In the pump of an electronic pipette, two parallel rods 25 mm apart guide the piston carrier, hold the motor at its distance and clamp the plate over the piston seals. Heights count from that plate's top face: below it lie the 1.5 mm plate with a 2.65 mm hole and an aluminium block with an M2.5 thread 6 mm deep; the carrier's bush, 4.16 mm wide, slides between 0 and 28 mm; and the motor's flange, 0.8 mm thick with a 2.3 mm hole, rests on the rod's end at 33 mm. The motor can push or pull with 35 N, shared by both rods, in a room-temperature lab, and 6,000 rods are needed a year.

One piece serves as guide, spacer and clamp, so the pump needs no separate frame. It is turned from ground 4 mm bar: the sliding surface comes finished, and only the ends are machined. Stainless 303 cuts freely and needs no plating that could wear off under the carrier.

The shoulder under the 4 mm shank presses on the seal plate round its 2.65 mm hole. An M2.5 stud 6 mm long passes the plate and enters the block by 4.5 mm. Its relief, 1.8 mm wide and 1.1 mm long, stays inside the plate's thickness, so all 4.5 mm in the block are threaded. Half the motor's thrust gives 17.5 / (π/4 × 1.8²) = 6.9 MPa there, before tightening.

The shank is 33 mm long and sets the motor's height. Its upper end has a hole for an M2 screw through the flange. Two flats, 3.5 mm apart, take a spanner; they begin at 30 mm, 2 mm beyond the carrier's reach.

The model, in build123d:

```python
"""Guide rod."""

from build123d import *

BLOCK_HIGH = 25
STROKE, BLOW_OUT = 18, 2  # 0.785 µL a mm: 12.5 µL and 1.6 µL in reserve, and 1.6 µL to blow out
ROD = 4
ROD_STUD = (2.5, 6)
ROD_RELIEF = (1.8, 1.1)
ROD_TAP = (2, 5)
ROD_FLATS = (3.5, 3)
SEAL_PLATE = 1.5
CARRIER_HIGH = 8
DRIVE_PLATE = 2.5
MOTOR_NOSE = 2.5
CARRIER_AT = BLOCK_HIGH + SEAL_PLATE + BLOW_OUT
DRIVE_AT = CARRIER_AT + CARRIER_HIGH
MOTOR_AT = DRIVE_AT + DRIVE_PLATE + STROKE + MOTOR_NOSE
ROD_LONG = MOTOR_AT - BLOCK_HIGH - SEAL_PLATE

(stud, long), (neck, relief) = ROD_STUD, ROD_RELIEF
with BuildPart() as rod:
    with BuildSketch(Plane.XZ):
        Polygon((0, -long), (stud / 2 - 0.35, -long), (stud / 2, 0.35 - long), (stud / 2, -relief), (neck / 2, -relief), (neck / 2, 0), (ROD / 2, 0),
                (ROD / 2, ROD_LONG - 0.3), (ROD / 2 - 0.3, ROD_LONG), (0, ROD_LONG), align=None)
    revolve(axis=Axis.Z)
    with Locations((0, 0, ROD_LONG)):
        Hole(ROD_TAP[0] / 2, ROD_TAP[1] + 1)
        with GridLocations(0, ROD_FLATS[0] + 1, 1, 2):  # flats for a spanner, beyond the carrier's travel
            Box(ROD, 1, 2 * ROD_FLATS[1], mode=Mode.SUBTRACT)

result = rod.part
```
